Closing a gantry's carriage box, 298 x 204 mm, this part lies between four rod sliders above and two steel crossbars below. From the box's centre, M4 slider screws pass at x = ±125 and ±137, y = ±71 mm, and further M4 screws at x = ±131, y = ±15; all thread into the crossbars. Two M14 hose unions sit at (-68, 64) and (-46, 64), an M16 cable socket at (-52, 36). A terminal strip of 94 x 16 mm on the box's floor, centred at (40, 66), must be reached from above through an opening with a removable lid. The carriage hangs 79 N on the slider screws. Ten a year.

The sliders' screws run straight into the crossbars, so the carriage's weight bypasses this part; it is only clamped between them. A flat 1 mm DC01 sheet, 298 x 204 mm with 2 mm corners, is enough. Laser cutting makes every opening in one setting.

The twelve screw holes are 5.5 mm for M4, so the sheet doesn't dictate where the sliders sit. The unions get 14.2 mm holes and the socket 16.2.

The window for the terminals is 114 x 54 mm. It leaves 10 mm beyond each end of the strip, and most of its width lies on one side for a screwdriver and leads. Two 5.4 mm holes, 130 mm apart, take pressed nuts for the lid. The outer edge has a 0.25 mm chamfer on its upper face, where hands touch it, and the sheet is painted. A hand also reaches through the window to the terminals, and edges left sharp by the laser can cut it. They are broken by 0.25 mm all round, on both faces, before the sheet is painted.

The part in CadQuery (millimetres):

```python
"""Box top."""

import cadquery as cq

SHEET = 1
CLEAR = {3: 3.4, 4: 4.5, 5: 5.5, 6: 6.6}
CLINCH_HOLE = {4: 5.4, 5: 6.4}
CORNER = 2
EDGE_BREAK = 0.25                        # cut edges that a hand meets, on pieces too large for the tumbler
ROD_Y = 90
SLIDER_BOLT_OUT, SLIDER_BOLT_PITCH = 19, 12
BOX_LENGTH = 300
BOX_WIDTH = 204
SHELL_LENGTH = BOX_LENGTH - 2 * SHEET
SLIDER_U = 131
CARRIER_BOLT_Y = 15
UNIONS_AT, UNION_THREAD = ((-68, 64), (-46, 64)), 14  # the two air hoses plug into the top
SOCKET_AT = (-52, 36)
SOCKET_THREAD = 16
HATCH_AT = (40, 49)
HATCH_WINDOW = (114, 54)
HATCH_SCREW_PITCH = 130
HATCH_SCREWS = [(HATCH_AT[0] + s * HATCH_SCREW_PITCH / 2, HATCH_AT[1]) for s in (-1, 1)]
SLIDER_BOLTS = [(SLIDER_U + a * SLIDER_BOLT_PITCH / 2, b * (ROD_Y - SLIDER_BOLT_OUT)) for b in (-1, 1) for a in (-1, 1)]
CROSSBAR_BOLTS = [*SLIDER_BOLTS, *((SLIDER_U, s * CARRIER_BOLT_Y) for s in (-1, 1))]
BOX_TOP_HOLES = [*((s * u, y, CLEAR[5]) for s in (-1, 1) for u, y in CROSSBAR_BOLTS), *((u, y, CLINCH_HOLE[4]) for u, y in HATCH_SCREWS),
                 *((u, y, UNION_THREAD + 0.2) for u, y in UNIONS_AT), (*SOCKET_AT, SOCKET_THREAD + 0.2)]

window = (
    cq.Workplane("XY")
    .center(*HATCH_AT)
    .rect(*HATCH_WINDOW)
    .extrude(SHEET)
    .edges("|Z")
    .fillet(2 * CORNER)
)
window_box = cq.selectors.BoxSelector(
    (HATCH_AT[0] - HATCH_WINDOW[0] / 2 - 1, HATCH_AT[1] - HATCH_WINDOW[1] / 2 - 1, -1),
    (HATCH_AT[0] + HATCH_WINDOW[0] / 2 + 1, HATCH_AT[1] + HATCH_WINDOW[1] / 2 + 1, SHEET + 1),
    boundingbox=True,
)

top = (
    cq.Workplane("XY")
    .rect(SHELL_LENGTH, BOX_WIDTH)
    .extrude(SHEET)
    .edges("|Z")
    .fillet(CORNER)
    .faces(">Z")
    .edges()
    .chamfer(EDGE_BREAK)
    .cut(window)
    .edges("not |Z")
    .edges(window_box)
    .chamfer(EDGE_BREAK)  # a hand reaches through to the terminals
)
for u, y, d in BOX_TOP_HOLES:
    top = top.cut(cq.Workplane("XY").center(u, y).circle(d / 2).extrude(SHEET))

result = top
```
